Inside a motor's encoder, dust must be kept off a glass code disc, and a lamp must be held exactly over its track. The part stands on a metal deck 66 mm across and is shut in by a circuit board 11.5 mm above it. From the deck, the glass, 44 mm across, turns between 2.5 and 3.5 mm. The lamp hangs from the board 18.5 mm off the axis; its flange is 5.4 mm wide with its lower face at 9.9 mm, and its 4.7 mm can and lens reach down to 4.8 mm. On the same side a pin header, 2.2 × 10.2 mm, rises through at 26.5 mm. Three pillars, 6.8 mm thick at the deck, stand 27.5 mm from the axis at 60, 180 and 300 degrees. It gets as hot as 100 °C, and 6,000 are needed yearly.

A wall, a shelf and a lamp tube in one small piece suit injection moulding, and glass-filled PBT keeps its shape at 100 °C. The wall follows the deck's edge, 66 mm across at the top, and is 1.5 to 1.9 mm thick with draft. That leaves at least 0.4 mm to the pillars. At 11.5 mm high it fills the space from deck to board, so it needs no screws.

A shelf, 18 mm wide and 1.6 mm thick, spans from the wall to the lamp. It has a 3.4 × 12 mm slot that lets the header through. Under it a tube of 8.6 mm stiffens the lamp's seat and ends 1 mm above the glass, just past the lens.

The lamp's flange drops into a 5.8 mm recess whose floor is at 9.9 mm. Below, the hole narrows from 4.9 to 4.8 mm, so the can is centred in the moulding to 0.1 mm.

The moulding itself needs centring too. With a plain wall it could slide until it met a pillar or the header, which would put the lamp up to 0.4 mm too far out or 0.6 mm too far in, with only the soldered leads to hold it over the track. So the wall has two ribs inside it at each pillar, 1 mm thick and 6.9 mm apart at the deck, and reaching in to 27 mm from the axis. They straddle the pillars with 0.05 mm to spare on each side, which keeps the moulding from turning and lets it shift by no more than 0.06 mm in or out. The lamp is laid in its recess before the board goes on, and its leads are soldered only after the board is screwed down, so that they don't pull it aside.

CAD program (build123d, mm):

```python
"""Dust ring. Closes the room round the glass disc; its shelf holds the lamp over the track and lets the header pass."""

from build123d import *

DRAFT = 1
ENCODER_D = 66
DECK = 182.5
MAIN_BOARD_Z = 194
GLASS_T = 1
GLASS_Z = 185
TRACK_R = 18.5
HEADER_X = 26.5
DUST_WALL = 1.8
LAMP_Z = 192.8
LAMP_CAN = 4.7
LAMP_FLANGE = 5.4
PILLAR_R = 27.5
PILLAR_AT = 60
PILLAR_D = 6  # at the board; 0.8 more at the deck


def outline(points, plane=Plane.XY):
    """A face through points; a third number rounds that corner."""
    with BuildSketch(plane) as sketch:
        Polygon(*[p[:2] for p in points], align=None)
        for p in points:
            if len(p) > 2:
                fillet(sketch.vertices().sort_by_distance((*p[:2], 0))[0], p[2])
    return sketch.sketch


def profile(points):
    return outline(points, Plane.XZ)


def discs(d, places, plane=Plane.XY):
    with BuildSketch(plane) as sketch:
        with Locations(*places):
            Circle(d / 2)
    return sketch.sketch


def at(z):
    return Plane.XY.offset(z)


DUST_H, SHELF_T, LAMP_TUBE = MAIN_BOARD_Z - DECK, 1.6, 8.6
RIB_T, RIB_GAP = 1, PILLAR_D + 0.8 + 0.1  # at the deck, with 0.05 to spare on each side of a pillar

outer, lamp_seat = ENCODER_D / 2, LAMP_Z - DECK - 0.4
with BuildPart() as ring:
    revolve(profile([(outer - DUST_WALL + 0.1, 0), (outer - 0.2, 0), (outer, DUST_H), (outer - DUST_WALL - 0.1, DUST_H)]), Axis.Z)
    # two ribs straddle each of the deck's pillars, which centres the ring
    with BuildSketch():
        with PolarLocations(0, 3, PILLAR_AT):
            with Locations(*[(outer - 1, y * (RIB_GAP + RIB_T) / 2) for y in (-1, 1)]):
                Rectangle(outer - 1 - (PILLAR_R - 0.5), RIB_T, align=(Align.MAX, Align.CENTER))
    extrude(amount=DUST_H, taper=-DRAFT)
    with BuildSketch(at(DUST_H)):
        with Locations((TRACK_R + 9, 0)):
            SlotCenterToCenter(12, 18)
        Circle(outer - 1, mode=Mode.INTERSECT)
        with Locations((HEADER_X, 0)):
            Rectangle(3.4, 12, mode=Mode.SUBTRACT)
    extrude(amount=-SHELF_T)
    extrude(discs(LAMP_TUBE, [(TRACK_R, 0)], at(DUST_H)), GLASS_Z + GLASS_T + 1 - MAIN_BOARD_Z, taper=DRAFT)
    extrude(discs(LAMP_FLANGE + 0.4, [(TRACK_R, 0)], at(DUST_H)), lamp_seat - DUST_H, taper=DRAFT, mode=Mode.SUBTRACT)
    extrude(discs(LAMP_CAN + 0.2, [(TRACK_R, 0)], at(lamp_seat)), -lamp_seat, taper=0.6, mode=Mode.SUBTRACT)

result = ring.part
```
